This part is the middle link of a two-axis mount that keeps a robot's laser scanner level: it swings from -14 to 26 degrees on one small servo and carries the next, with about 0.3 kg on it. With x along the swing axis and z up from it, the first servo's horn face is at x = 15.5 mm with four M2 threads on a 10 mm circle, its 6 mm pivot shoulder runs from x = -15 to -18.7 mm, and its case reaches 13.1 mm from the axis above. The second servo's case stands on z = 19 mm, from x = -24 to 10 mm and y = -13 to 15 mm, with M3 threads underneath at x = -2 and -11 mm, y = 1 mm; the servo gives 1 Nm at most, and two of these parts are needed a year.

The part has to bridge one servo and carry another close above it, since every millimetre of height makes the scanner swing further. A bridge on two legs does that.

The legs are 3 mm thick with 31 mm between them. One takes the horn's four M2 screws; at 1 Nm each carries 1 / (4 × 0.005) = 50 N. The other has a 6.3 mm hole for the pivot, and its 3 mm fit under the 3.7 mm shoulder, so the screw can be tightened without clamping the leg.

The plate on top is 3 mm thick, from z = 16 to 19 mm. Its underside passes the lower servo's corner by at least 2.9 mm at any angle. For the same reason the two M3 screws are countersunk from below.

Printed in PA12 powder, legs and plate are one light piece with no joints to work loose.

CAD program (FreeCAD, mm):

```python
"""Gimbal cradle. Swings about X on the pitch servo and carries the roll servo."""

import math
import FreeCAD as App
import Part
from FreeCAD import Vector

PITCH_AXIS_Z = 27
ROLL_AXIS_Z = 56
SMALL_SERVO = dict(front=24, w=20, h=28, rise=2.5, pcd=10, holes=(2, 11))
FORK_PLAY = 0.5
SMALL_GAP = SMALL_SERVO["h"] + SMALL_SERVO["rise"] + FORK_PLAY
CLEARANCE = {2: 2.4, 2.5: 2.9, 3: 3.4, 4: 4.5, 5: 5.5, 6: 6.6, 8: 9}
Y = Vector(0, 1, 0)
Z = Vector(0, 0, 1)


def polar(r, angle):
    return r * math.cos(math.radians(angle)), r * math.sin(math.radians(angle))


def circle_of(count, pcd, start=0):
    return [polar(pcd / 2, start + 360 * k / count) for k in range(count)]


def drilled(d, point, along, depth):
    return Part.makeCylinder(d / 2, depth, point, along)


def clear(m, point, along, depth):
    return drilled(CLEARANCE[m], point, along, depth)


def small_fork(reach):
    """Two legs along +Z from the axis Y of a small servo: one for its horn at -Y, one for its pivot."""
    y = SMALL_GAP / 2 + 3
    profile = Part.Wire([
        Part.Arc(Vector(-9, -y, 0), Vector(0, -y, -9), Vector(9, -y, 0)).toShape(),
        Part.LineSegment(Vector(9, -y, 0), Vector(9, -y, reach)).toShape(),
        Part.LineSegment(Vector(9, -y, reach), Vector(-9, -y, reach)).toShape(),
        Part.LineSegment(Vector(-9, -y, reach), Vector(-9, -y, 0)).toShape(),
    ])
    legs = Part.Face(profile).extrude(Vector(0, 2 * y, 0))
    legs = legs.cut(Part.makeBox(30, SMALL_GAP, 2 * reach + 2, Vector(-15, -SMALL_GAP / 2, -reach - 1)))
    legs = legs.cut(drilled(6.3, Vector(0, SMALL_GAP / 2, 0), Y, 3))
    for x, z in circle_of(4, SMALL_SERVO["pcd"], 45):
        legs = legs.cut(clear(2, Vector(x, -SMALL_GAP / 2, z), -Y, 3))
    return legs


s = SMALL_SERVO
top = ROLL_AXIS_Z - PITCH_AXIS_Z - s["w"] / 2
legs = small_fork(top).rotated(Vector(0, 0, 0), Z, 90)

plate = Part.makeBox(s["front"] + SMALL_GAP / 2 + 4, 26, 3, Vector(-s["front"] - 1, -13, top - 3))
corners = [e for e in plate.Edges if e.BoundBox.ZLength > 2]
plate = plate.makeFillet(2, corners)
cradle = legs.fuse(plate).removeSplitter()

r = CLEARANCE[3] / 2
countersink = round(2.24 * 3, 2)
for x in s["holes"]:
    point = Vector(-x, s["rise"] + s["h"] / 2 - SMALL_GAP / 2, top - 3)
    cradle = cradle.cut(clear(3, point, Z, 3))
    cradle = cradle.cut(Part.makeCone(countersink / 2, r, countersink / 2 - r, point, Z))

result = cradle
Part.show(result)
```
